- Keeps a faucet's swivel spout from lifting out, while letting it turn freely.
- Datum: the spout's vertical axis; the screw enters square to it from behind, and distances are radii.
- Brass body: flat seat at 15.5 mm in a Ø10 mm counterbore; Ø6.6 mm relief to 14 mm; M6 x 0.75 thread from 14 to 10.5 mm.
- Spout spigot: groove 4.8 mm wide, root at 5.9 mm, outside at 9.2 mm.
- Bushes above and below the groove leave a 5.2 mm space.
- A soft cap covers the head, with a hollow of Ø8.4 x 1.7 mm.
- Load: 240 N along the spout's axis when the outlet is blocked.
- Damp; must not work loose or clamp the spigot. Removable for service. 60,000 a year.

This is a headed screw with a plain dog. At 60,000 a year it is cold headed in stainless steel 304, thread rolled and passivated against the damp.

The 8 x 1.5 mm head tightens on the body's seat, so the tip's position does not depend on the fitter. The dog ends 6.3 mm from the axis, 0.4 mm short of the groove's root, and cannot clamp the spigot.

The dog is 4.5 mm across, under the thread's root so that it passes through the tapped hole, with 0.15 mm each side in the groove. The 240 N lift acts about 3 mm beyond the thread and bends it to about 80 MPa.

The thread stops 10.7 mm from the axis, just inside the body's wall. A 3 mm hexagon socket drives the screw, and thread locker holds it.

The part in OpenSCAD (millimetres):

```openscad
/*
Spout screw, thread lock.

The origin is on the screw's axis at the head's seat, 15.5 mm from the spout's axis; +Z points outward, away from the spout.
*/

$fn = 96;
eps = 0.01;

EDGE = 0.4;  // twice the chamfer on the dog's tip and the head's rim

// spout screw, M6 x 0.75
SCREW_D = 6;
SCREW_PITCH = 0.75;
SCREW_L = 4.8;
SCREW_HEAD = [8, 1.5];  // diameter, height
SCREW_KEY = [3, 2.2];   // across flats, depth
DOG = [4.5, 4.4];       // diameter, length

module body() {
    dog_r = DOG[0] / 2;
    head_r = SCREW_HEAD[0] / 2;
    runout_r = (SCREW_D - 0.65 * SCREW_PITCH) / 2;
    tip = -(SCREW_L + DOG[1]);
    c = EDGE / 2;

    rotate_extrude()
        polygon([
            // dog
            [0, tip],
            [dog_r - c, tip],
            [dog_r, tip + c],
            [dog_r, -SCREW_L],
            // thread
            [SCREW_D / 2, -SCREW_L],
            [SCREW_D / 2, -SCREW_PITCH],
            // run-out of the rolled thread
            [runout_r, -SCREW_PITCH],
            [runout_r, 0],
            // head
            [head_r, 0],
            [head_r, SCREW_HEAD[1] - c],
            [head_r - c, SCREW_HEAD[1]],
            [0, SCREW_HEAD[1]]
        ]);
}

module key() {
    translate([0, 0, SCREW_HEAD[1] - SCREW_KEY[1]])
        cylinder(d = SCREW_KEY[0] / cos(30), h = SCREW_KEY[1] + eps, $fn = 6);
}

module screw() {
    difference() {
        body();
        key();
    }
}

screw();
```
